- First gear on three small motors in a robot vacuum cleaner: two wheel drives and a side brush.
- Motor shaft: 2 mm, knurled, reaching at least 8.5 mm from the motor's face. A mounting plate covers the first 2 mm.
- Drives an acetal or nylon gear of 48 teeth, module 0.6, 20° pressure angle, profile shift −0.3, at 18 mm centres, with a ratio of 4:1.
- From the motor's face, the driven gear spans 3 to 6.5 mm on the wheels and 4.5 to 7.5 mm on the side brush.
- Up to 5,100 rpm; peak torque 6.5 mN m before gear losses, both directions.
- Household dust may get in; greased once for life.
- 150,000 a year.

A ratio of 4:1 against 48 teeth means 12 teeth, and each of them works four times as often as a tooth on the driven gear. The force is small, 6.5 mN m / 3.6 mm = 1.8 N, so wear decides the material. I choose bronze against the plastic gear.

The section is the same along its whole length, so it can be pressed from powder and sintered with its teeth formed. At 150,000 a year that avoids cutting each gear.

Twelve teeth would be undercut at 20°. A profile shift of +0.3 avoids that and matches the −0.3 of the mate, so the centres stay at 18 mm. The length of 4.3 mm covers either driven gear with some overlap at both ends. The 1.98 mm bore presses onto the shaft and leaves 2 mm of metal under the tooth roots.

The model, in build123d:

```python
"""Pinion. z = 0 is its end toward the motor, 2.6 mm from the motor's face on the wheel drives and 3.8 mm on the side brush."""

import math
from build123d import *

DRAFT = 0.6
SIDES = (1, -1)
WHEEL_MODULE = 0.6
PINION_TEETH = 12
SHIFT = 0.3


def polar(r, angle, about=(0, 0)):
    return about[0] + r * math.cos(math.radians(angle)), about[1] + r * math.sin(math.radians(angle))


def disc(r, *spots):
    with BuildSketch() as s:
        with Locations(*(spots or [(0, 0)])):
            Circle(r)
    return s.sketch


def gear(module, teeth, shift, phase=0):
    """Involute teeth of 20 degrees, each thinned by 0.1 module for backlash; phase in pitches."""
    pitch, pressure = module * teeth / 2, math.radians(20)
    base, tip, root = pitch * math.cos(pressure), pitch + module * (1 + shift), pitch - module * (1.25 - shift)
    involute = lambda a: math.tan(a) - a
    half = lambda r: math.degrees((math.pi / 2 + 2 * shift * math.tan(pressure) - 0.1) / teeth + involute(pressure) - involute(math.acos(min(base / r, 1))))
    start, edges = max(base, root), []
    for k in range(teeth):
        mid = (k + phase) * 360 / teeth
        for way in SIDES:
            edges.append(Edge.make_three_point_arc(*[polar(r, mid + way * half(r)) for r in (start, 0.6 * start + 0.4 * tip, tip)]))
            if root < base:
                edges.append(Edge.make_line(polar(root, mid + way * half(base)), polar(base, mid + way * half(base))))
        edges.append(Edge.make_line(polar(tip, mid - half(tip)), polar(tip, mid + half(tip))))
        edges.append(Edge.make_line(polar(root, mid + half(start)), polar(root, mid + 360 / teeth - half(start))))
    return Sketch([Face(Wire(edges))])


def prism(sketch, z0, z1, draft=DRAFT):
    """The sketch extruded from z0 to z1, narrowing toward z1 by the draft."""
    solids = []
    for face in sketch.faces():
        solid = Solid.extrude(Pos(0, 0, z0) * face, (0, 0, z1 - z0))
        if draft:
            walls = [f for f in solid.faces() if abs(f.normal_at().Z) < 0.01]
            solid = solid.draft(walls, Plane((0, 0, z0), z_dir=(0, 0, z1 - z0)), draft)
        solids.append(solid)
    return solids[0] if len(solids) == 1 else Part(solids)


def pad(sketch, z0, z1, draft=DRAFT, on=Plane.XY):
    add(on * prism(sketch, z0, z1, draft))


with BuildPart() as p:
    pad(gear(WHEEL_MODULE, PINION_TEETH, SHIFT) - disc(0.99), 0, 4.3, 0)

result = p.part
```
